This piece puts the black accents on the rear deck of an orange toy drone.
- Datum: centreline X 0, nose toward −Y, mm.
- The ABS canopy, 1 mm thick, has a U-shaped opening on the centreline from Y −2.6 to 28, closed toward the nose and 13.2 wide at most.
- It also has a narrow opening on each side, from Y −8 to 13.8 between X 13.8 and 16.7. These lie on sloping ledges, a step below the main roof.
- All openings have 0.06 play per side.
- The U should read as a raised engine cover, the side strips as flat trim.
- It must stay in place in drops from 1.5 m and under a child's fingers.
- Needed: 200,000 a year.

The three accents lie at two levels, yet one moulding can carry them all. I use black ABS so that it can be solvent-cemented to the canopy from inside.

A frame about 1 mm thick surrounds the foot of the U and sends a 3 mm wide arm to each side strip. The frame copies the underside of the canopy with a 0.04 mm gap, and so steps down with the ledges. It overlaps the edges of the U, and its arms pass under the inner edges of the side openings, which stops the accents from being pulled out. Against a push, the arms alone are too weak: 10 N on a strip's rear end, 13 mm from its arm's axis, twists the 3 × 1 mm section with 130 N mm, or about 160 MPa, and ABS yields near 25 MPa in shear. So bodied ABS cement, brushed round each strip's sides before the piece goes in, also fills the gap there. Even if only the last 5 mm of a strip took the 10 N, its 11 mm² of joint would carry 0.9 MPa, and such cement holds several.

The U has a flat sloping top with bevelled edges and stands 0.7 to 1.1 mm above the curved roof, enough to read as a separate cover. The strips stand only 0.25 mm above their ledges. All visible faces point upward or stand upright, so the mould opens straight and its parting line stays in the hidden frame. The upright sides of the U and the strips are up to 2.4 mm deep and would scrape without draft, so they narrow upward by 0.5°. The draft starts from one level under each sloping accent, so the 0.06 mm gaps widen toward the nose, to at most 0.12 mm. The frame's edges go without: they are only 1 mm high, except along 1.3 mm at each arm's step, where they reach 2.4 mm but a scrape stays hidden.

A solid U would be about 3 mm thick beside the 1 mm frame, and its top would sink. So it is hollow from below, about 2 mm deep, under a 1 mm top. Its walls are 1 mm thick round the front and thin to 0.6 mm at the rear of the legs, where the hollow ends at Y 27, 0.5 mm wide. The strips, up to 2.8 mm wide and 2.4 mm thick, would sink too. Each has a slot from below, 1.3 mm deep, that narrows from 0.8 mm at the front to 0.5 mm at Y 8. That leaves a 1 mm top and walls of 0.6 to 1 mm. Behind the slot the strips are solid, but at most 1.7 mm wide.

The model, in CadQuery:

```python
"""Tail accents."""

import math
import cadquery as cq

DRAFT = 1.0
CANOPY_WALL = 1.0
CROWN_Y, CROWN_Z, ROOF_R = (-70, 42), (46.1, 60.4, 56.7, 53, 46.1), 84
LEDGE, LEDGE_AT, LEDGE_FALL = [(13.3, 19), (12.9, -7), (23, -13.5), (23, 14)], (13.7, -7, 52.2), (0.3, 0.135, 1)
HORSESHOE = [(0, -2.6), (3.2, -2.6), (6.6, 3), (4.4, 28), (2.7, 28), (3.4, 4.2), (0, 4.2)]
STRIP = [(14.1, 13), (13.8, -6), (16.7, -8), (15.4, 13.8)]
# The accents are hollow from below, so that their tops don't sink.
HORSESHOE_HOLLOW = [(2.6, -1.6), (5.6, 3.2), (3.86, 27), (3.36, 27), (4.4, 3.2)]
STRIP_HOLLOW = [(14.8, -5.5), (15.6, -6), (15.13, 8), (14.63, 8)]
ACCENT_TOP, ACCENT_DRAFT = 1.0, 0.5  # the thickness left over the hollows; the draft of all upright sides but the frame's


def both_sides(half):
    """A closed outline from its left half."""
    return [*half, *((-x, y) for x, y in reversed(half) if x)]


def figure(outline, inset=0.0):
    """The corners of a counterclockwise outline, with every side moved in by inset."""
    spots, corners = [cq.Vector(x, y) for x, y in outline], []
    for k, p in enumerate(spots):
        come, go = (p - spots[k - 1]).normalized(), (spots[(k + 1) % len(spots)] - p).normalized()
        reach = inset / (1 + come.dot(go))
        corners.append((p.x - (come.y + go.y) * reach, p.y + (come.x + go.x) * reach))
    return corners


def roof_z(x, y, depth=0.0):
    s, n = (y - CROWN_Y[0]) / (CROWN_Y[1] - CROWN_Y[0]), len(CROWN_Z) - 1
    return sum(math.comb(n, k) * s ** k * (1 - s) ** (n - k) * z for k, z in enumerate(CROWN_Z)) - x * x / (2 * ROOF_R) - 1.05 * depth


def under_roof(depth):
    """All that lies under the tail end of the roof, which narrows towards the tail like the frame."""
    fan = [[(k / 20 * (56 - y), y) for y in range(-16, 37, 2)] for k in range(-10, 11)]
    points = [[cq.Vector(x, y, roof_z(x, y, depth)) for x, y in line] for line in fan]
    roof = cq.Face.makeSplineApprox(points, tol=1e-3, minDeg=3, maxDeg=6)
    return cq.Workplane(obj=cq.Solid.extrudeLinear(roof, cq.Vector(0, 0, -30)))


def below(plane, offset=0.0):
    """All that lies under a plane."""
    return cq.Workplane(plane).workplane(offset=offset).rect(100, 100).extrude(-40)


def over_ledges(outline, depth, inset=0.0):
    """The room over both ledges, its sides drafted from the height 60 down to 40."""
    low, high = 40, 60
    room = (
        cq.Workplane("XY", origin=(0, 0, low))
        .polyline(figure(outline, inset + (high - low) * math.tan(math.radians(DRAFT)))).close()
        .workplane(offset=high - low)
        .polyline(figure(outline, inset)).close()
        .loft(ruled=True)
    )
    return room.cut(below(ledge_plane, -depth)).mirror("YZ", union=True)


def window(outline, low, draft=0):
    return cq.Workplane("XY", origin=(0, 0, low)).polyline(outline).close().extrude(60 - low, taper=draft)


def tail_underside(depth):
    """All that lies under the tail accents, which step down beneath the canopy's ledges."""
    step = [(10.5, -12), (25, -12), (25, 20), (10.5, 20)]
    return under_roof(CANOPY_WALL + depth).cut(over_ledges(step, CANOPY_WALL + depth))


ledge_plane = cq.Plane(origin=LEDGE_AT, xDir=(1, 0, -LEDGE_FALL[0]), normal=LEDGE_FALL)
y0, y1 = HORSESHOE[0][1], HORSESHOE[3][1]
slope = cq.Plane(origin=(0, 0, roof_z(0, 0) + 0.2), xDir=(1, 0, 0), normal=(0, roof_z(0, y0) - roof_z(0, y1), y1 - y0))
horseshoe_outline = both_sides(HORSESHOE[1:-1])

# The frame fits under the canopy and its ledges.
frame = both_sides([(5, y0 - 1.4), (8, -1), (16.2, -1), (15.6, 2), (7.6, 2), (5.6, y1 + 1)])
depth = CANOPY_WALL + 0.04
accents = window(frame, low=44).intersect(under_roof(depth)).cut(over_ledges(LEDGE, depth, -depth - 0.15))

horseshoe = window(horseshoe_outline, low=47.5, draft=ACCENT_DRAFT).intersect(below(slope))
horseshoe_top = (
    cq.Workplane(slope)
    .workplane(offset=-0.05)
    .polyline(figure(horseshoe_outline, 0.12)).close()
    .extrude(0.75, taper=35)
)

# The strips' sides are cemented into the canopy all round, for the arms alone can't bear a push.
strips = window(STRIP, low=46.5, draft=ACCENT_DRAFT).intersect(below(ledge_plane, 0.25)).mirror("YZ", union=True)

horseshoe_hollow = window(both_sides(HORSESHOE_HOLLOW), low=47, draft=ACCENT_DRAFT).intersect(below(slope, 0.7 - ACCENT_TOP))
strip_hollows = (
    window(STRIP_HOLLOW, low=47, draft=ACCENT_DRAFT)
    .intersect(below(ledge_plane, 0.25 - ACCENT_TOP))
    .mirror("YZ", union=True)
)

result = (
    accents.union(horseshoe)
    .union(horseshoe_top)
    .union(strips)
    .cut(tail_underside(1))
    .cut(horseshoe_hollow)
    .cut(strip_hollows)
)
```
